Three AA cells, up to 14.5 x 50.5 each, ride across a toy car in this lower half of a box. It rests at z = 0 on two roofs with 2.9 holes at y = ±30.75; a circuit board lies 12.2 lower, with 2.2 holes at x = ±18, y = 0. Contacts 0.4 thick and 11 high, 10 or 24.8 wide with 0.4 barbs on their edges, stand at both ends of the cells. Springs take 4.4 and contact dimples 0.8. The lid, 48 x 68 outside, meets it at z = 11.7 and slides on toward -y. At x = ±9.2 the lid has 5.2 wide hooks at its -y end, topping out at z = 16 with 0.45 barbs above, and at its +y end ears 6.4 wide that hang 4 down, with 2.9 x 2.1 windows. Its screw is at y = 27.5. Two 1.2 mm leads, one from each end, leave at the +y end and must stand a tug.

The tray has to locate on the roofs, hold to the board and guide cells, contacts, leads and lid. One ABS moulding does it all, with a slide at each end.

Pegs 2.6 across enter the roofs' holes. Two legs reach the board and take tapping screws from below; they are cored from inside to avoid a thick lump.

The bay is 56.3 long: two contacts, a dimple, a 50.3 cell and a 4.4 spring. Angle ribs form 0.6 slots that the contacts slide down into, and their barbs bite the ribs.

A plain floor wouldn't show which way round the cells go, as a toy's battery box must; a reversed cell can leak or burst. So + and - are sunk 0.3 deep into the floor at the ends of each cell, with + at the +y end for the outer two and at the -y end for the middle one, and 1.5 V beside each +. The floor keeps 1.1 under them.

Only the -y end stands at full height. Its two windows have ledges 0.5 high, behind which the hooks' barbs click. Nubs at the other end fill the ears' windows, and a boss takes the lid's screw.

The lead from the -y end runs along the floor in a channel, held by nibs that leave 1.0 for its 1.2. Both leads leave between jaws 1.0 apart. These keep the leads in place but can't take the tug: jaws 1.0 thick bear on about 0.7 mm² at each side of a lead, which at some 3 MPa in soft insulation and a friction of 0.4 holds 2 x 0.7 x 3 x 0.4 = 1.7 N, and a hand easily pulls 10 N. So each lead has an overhand knot just inside the jaws, about 3.5 across, which can't pass them; the lead is cut some 12 longer for it. In a row the two knots would take 7.0, and the wire room there is 6.3 wide, so one lies on the other; the room is 10.3 deep below the seam.

The part in build123d (millimetres):

```python
"""Battery tray. Rests on the motor brackets, pegged to their roofs; a leg before and one behind them are screwed to the board.

The left end lies at -y, the right end at +y and the front at -x; the black lead comes from the left end.
"""

from math import radians, tan
from build123d import *

ENDS = (-1, 1)
UP = (Align.CENTER, Align.CENTER, Align.MIN)
DOWN = (Align.CENTER, Align.CENTER, Align.MAX)
DRAFT = 1
FINE_DRAFT = 0.6  # walls, angle ribs, and the lid screw's boss and its hole
MOTOR_H = 10
GEARBOX_L = 9
MOTOR_Y = 45.5  # the gearbox's front
BRACKET_W = 11.5
BRACKET_ROOF = 2.2
DOWEL_D = 2.6
DOWEL_H = 1.6
BRACKET_Y = MOTOR_Y - GEARBOX_L - BRACKET_W / 2
BRACKET_H = MOTOR_H + BRACKET_ROOF
PILOT_D, PILOT_L = 1.6, 7.4  # for a tapping screw 2 x 8
BOX_W, BOX_L, BOX_H = 48, 68, 18
BOX_SEAM, BOX_WALL, BOX_FLOOR, BOX_END_WALL = 11.7, 1.4, 1.4, 1.8
BOX_CORNER_R, BOX_EDGE_R = 1.8, 0.9
LID_GAP = 0.15
LATCH_X = 9.2
HOOK_W = 5.2
HOOK_PLAY = 0.2
HOOK_WINDOW_H = 3
LEDGE_W = 0.6
LEDGE_H = 0.5
LATCH_W, LATCH_DROP, LATCH_T = 6.4, 4, 1
NUB_W, NUB_H = 2.6, 1.8
WIRE_SLOT_X, WIRE_SLOT_W, WIRE_SLOT_Z = 16.5, 2.6, 3
WIRE_GRIP, WIRE_JAW_T, WIRE_JAW_H = 1, 1, 3.2
CHANNEL_H, CHANNEL_NIBS, CHANNEL_NIB_PITCH = 1.8, 3, 21  # the black lead's way along the front wall
LEG_X, LEG_D, LEG_CORE_D = 18, 5.6, 2.8  # two legs are screwed to the board
LID_SCREW_Y = 27.5
LID_BOSS_D = 4.6
CELL_D, CELL_L, CELL_PITCH = 14.3, 50.3, 14.8
MARK_Y, MARK_L, MARK_W, MARK_DEEP = 20, 4, 0.8, 0.3  # + and - in the floor, each way from the middle of the bay
RIB_T = 1
CONTACT_T = 0.4
CONTACT_SLOT = 0.6
CONTACT_LAP = 1.2
DIMPLE_H = 0.8
SPRING_L = 4.4
CONTACT_W, CONTACT_PLAY = 10, 0.2
CELL_Z = BOX_FLOOR + CELL_D / 2
BAY_LEFT = BOX_END_WALL - BOX_L / 2
BAY_RIGHT = BAY_LEFT + 2 * CONTACT_T + DIMPLE_H + CELL_L + SPRING_L


def row(count, pitch):
    """Places at even steps about zero."""
    return [(i - (count - 1) / 2) * pitch for i in range(count)]


BOX_LEGS = [(end * LEG_X, 0) for end in ENDS]
CELLS = list(zip(row(3, CELL_PITCH), (1, -1, 1)))  # each cell's x, and the way that its plus points
VOLTAGE = [  # the outlines of "1.5 V", 3 high
    [(-3.2, -1.5), (-2.6, -1.5), (-2.6, 1.5), (-3.2, 1.5), (-3.9, 0.9), (-3.9, 0.2), (-3.2, 0.8)],
    [(-2.1, -1.5), (-1.5, -1.5), (-1.5, -0.9), (-2.1, -0.9)],
    [(1, 1.5), (-1, 1.5), (-1, -0.2), (0.4, -0.2), (0.4, -0.9), (-1, -0.9), (-1, -1.5), (1, -1.5), (1, 0.4), (-0.4, 0.4), (-0.4, 0.9), (1, 0.9)],
    [(1.9, 1.5), (2.8, -1.5), (3.4, -1.5), (4.3, 1.5), (3.65, 1.5), (3.1, -0.4), (2.55, 1.5)],
]


def box_body(inset=0.0, floor=0.0):
    """The closed box, drafted both ways from its seam; with inset and floor, the room inside."""
    with BuildPart() as body:
        for height in (BOX_H - BOX_SEAM - floor, floor - BOX_SEAM):
            with BuildSketch(Plane.XY.offset(BOX_SEAM)):
                RectangleRounded(BOX_W - 2 * inset, BOX_L - 2 * inset, max(BOX_CORNER_R - inset, 0.6))
            extrude(amount=height, taper=FINE_DRAFT)
        if not inset:
            fillet(body.edges().group_by(Axis.Z)[0] + body.edges().group_by(Axis.Z)[-1], BOX_EDGE_R)
    return body.part


def latch_outline(play):
    """The two ears of the lid, as seen on the box's right end."""
    with BuildSketch() as ears:
        with Locations(*[(end * LATCH_X, BOX_SEAM) for end in ENDS]):
            Trapezoid(LATCH_W + 2 * play, LATCH_DROP + play, 90 - DRAFT, rotation=180, align=(Align.CENTER, Align.MIN))
        fillet(ears.vertices().group_by(Axis.Y)[0], 1 + play)
    return ears.sketch


CEILING = BOX_H - BOX_FLOOR
BAY_SIDE = BOX_W / 2 - BOX_WALL - 0.1  # at the floor
NUB_Z = BOX_SEAM - LATCH_DROP + 1.3 + NUB_H / 2
RIGHT_END = Plane.XZ.offset(-BOX_L / 2)  # its normal points into the box


def wire_slot():
    """The room of the leads' way out; its inner part narrows to two jaws that grip them. A knot in each lead, inside the jaws, takes a tug."""
    wide, narrow, inside = WIRE_SLOT_W / 2, WIRE_GRIP / 2, BOX_WALL + LATCH_T
    funnel = [(narrow, 0), (narrow, WIRE_JAW_H), (wide, WIRE_JAW_H + WIRE_SLOT_W), (wide + BOX_SEAM * tan(radians(DRAFT)), BOX_SEAM)]
    with BuildPart() as slot:
        with BuildSketch(RIGHT_END):
            with Locations((WIRE_SLOT_X, WIRE_SLOT_Z)):
                Trapezoid(WIRE_SLOT_W, BOX_SEAM, 90 + DRAFT, align=(Align.CENTER, Align.MIN))
        extrude(amount=inside - WIRE_JAW_T - 0.2, both=True)
        with BuildSketch(RIGHT_END):
            with Locations((WIRE_SLOT_X, WIRE_SLOT_Z)):
                Polygon(*funnel, *[(-x, z) for x, z in reversed(funnel)], align=None)
        extrude(amount=inside)
    return slot.part


def hook_windows():
    """The room of the two windows in the left end; each has a ledge along its inner upper edge."""
    outside, ledge, sill = -BOX_L / 2 - 1, BAY_LEFT - LEDGE_W, CEILING - HOOK_WINDOW_H
    with BuildPart() as windows:
        with BuildSketch(*[Plane.YZ.offset(end * LATCH_X) for end in ENDS]):
            Polygon((outside, sill), (BAY_LEFT, sill), (BAY_LEFT, CEILING - LEDGE_H), (ledge, CEILING - LEDGE_H), (ledge - LEDGE_H, CEILING), (outside, CEILING), align=None)
        extrude(amount=HOOK_W / 2 + HOOK_PLAY, both=True)
    return windows.part


def contact_width(cells):
    return CONTACT_W + (cells - 1) * CELL_PITCH


floor = Plane.XY.offset(BOX_FLOOR)
channel = -CELL_PITCH - CONTACT_W / 2 - CONTACT_PLAY - RIB_T  # the face of its rib
with BuildPart() as tray:
    add(box_body())
    with Locations((0, BAY_LEFT, BOX_SEAM)):  # only the left end stands at full height
        Box(2 * BOX_W, BOX_L, BOX_H, align=(Align.CENTER, Align.MIN, Align.MIN), mode=Mode.SUBTRACT)
    with BuildSketch(floor):  # cell bay and wire room, and the black lead's gap in the wall between them
        with Locations((0, BAY_LEFT)):
            RectangleRounded(2 * BAY_SIDE, BOX_L - BOX_END_WALL - BOX_WALL - LATCH_T + 0.2, 0.5, align=(Align.CENTER, Align.MIN))
        with Locations((channel, BAY_RIGHT)):
            Rectangle(BOX_W, BOX_WALL, align=Align.MIN, mode=Mode.SUBTRACT)
    extrude(amount=BOX_H, taper=-FINE_DRAFT, mode=Mode.SUBTRACT)
    with BuildSketch(floor):  # ribs between the cells
        with Locations(*[(x, (BAY_LEFT + BAY_RIGHT) / 2) for x in row(2, CELL_PITCH)]):
            Rectangle(RIB_T, CELL_L - 6)
    extrude(amount=3)
    with BuildSketch(floor):  # the channel's rib, with nibs that hold the lead down
        with Locations((channel, (BAY_LEFT + BAY_RIGHT) / 2)):
            Rectangle(RIB_T, CELL_L - 4, align=(Align.MIN, Align.CENTER))
        with Locations(*[(WIRE_GRIP - BAY_SIDE + 0.7, (BAY_LEFT + BAY_RIGHT) / 2 + y) for y in row(CHANNEL_NIBS, CHANNEL_NIB_PITCH)]):
            Circle(0.7)
    extrude(amount=CHANNEL_H)
    with BuildSketch(floor):  # angle ribs that the contacts slide down behind
        for wall, way in ((BAY_LEFT, 1), (BAY_RIGHT, -1)):
            for middle, cells in ((way * CELL_PITCH / 2, 2), (-way * CELL_PITCH, 1)):
                for end in ENDS:
                    edge = middle + end * (contact_width(cells) / 2 + CONTACT_PLAY)
                    with Locations((edge + end * RIB_T / 2, wall)):
                        Rectangle(RIB_T, 2 * CONTACT_SLOT + 0.2)
                    with Locations((edge + end * (RIB_T - CONTACT_LAP) / 2, wall + way * (CONTACT_SLOT + RIB_T / 2))):
                        Rectangle(RIB_T + CONTACT_LAP, RIB_T)
        with Locations((-CELL_PITCH, BAY_RIGHT + BOX_WALL / 2)):  # a buttress behind the first cell
            Rectangle(RIB_T, 3.5, align=(Align.CENTER, Align.MIN))
    extrude(amount=CELL_Z - BOX_FLOOR, taper=FINE_DRAFT)
    with BuildSketch(floor):
        with Locations((0, LID_SCREW_Y)):
            Circle(LID_BOSS_D / 2 + 0.1)
    extrude(amount=BOX_SEAM - BOX_FLOOR, taper=FINE_DRAFT)
    with BuildSketch(Plane.XY.offset(BOX_SEAM)):
        with Locations((0, LID_SCREW_Y)):
            Circle(PILOT_D / 2)
    extrude(amount=2 * BOX_FLOOR - BOX_SEAM, taper=FINE_DRAFT, mode=Mode.SUBTRACT)
    with BuildSketch():
        with Locations(*BOX_LEGS):
            Circle(LEG_D / 2)
    extrude(amount=-BRACKET_H, taper=DRAFT)
    with Locations(*[(x, y, -BRACKET_H) for x, y in BOX_LEGS]):
        Cylinder(PILOT_D / 2, PILOT_L, align=UP, mode=Mode.SUBTRACT)
        Cone(PILOT_D / 2 + 0.3, PILOT_D / 2, 0.3, align=UP, mode=Mode.SUBTRACT)  # lead-in
    with BuildSketch(floor):  # the legs are cored from inside
        with Locations(*BOX_LEGS):
            Circle(LEG_CORE_D / 2)
    extrude(amount=PILOT_L - BRACKET_H, taper=DRAFT, mode=Mode.SUBTRACT)
    with GridLocations(0, 2 * BRACKET_Y, 1, 2):
        Cylinder(DOWEL_D / 2, DOWEL_H, align=DOWN)
    chamfer(tray.edges().filter_by_position(Axis.Z, -DOWEL_H - 0.01, -DOWEL_H + 0.01), 0.4)
    add(hook_windows(), mode=Mode.SUBTRACT)
    with BuildSketch(RIGHT_END):  # recesses for the lid's ears, each with its nub
        add(latch_outline(LID_GAP))
        with Locations(*[(end * LATCH_X, NUB_Z) for end in ENDS]):
            Rectangle(NUB_W, NUB_H, mode=Mode.SUBTRACT)
    extrude(amount=LATCH_T + 0.05, mode=Mode.SUBTRACT)
    add(wire_slot(), mode=Mode.SUBTRACT)
    with BuildSketch(floor):  # + and - at the ends of each cell, and its voltage beside the +
        for x, way in CELLS:
            with Locations(*[(x, (BAY_LEFT + BAY_RIGHT) / 2 + end * MARK_Y) for end in ENDS]):
                Rectangle(MARK_L, MARK_W)
            with Locations((x, (BAY_LEFT + BAY_RIGHT) / 2 + way * MARK_Y)):
                Rectangle(MARK_W, MARK_L)
            with Locations((x, (BAY_LEFT + BAY_RIGHT) / 2 + way * (MARK_Y - 5))):
                for outline in VOLTAGE:
                    Polygon(*outline, align=None)
    extrude(amount=-MARK_DEEP, mode=Mode.SUBTRACT)

result = tray.part
```
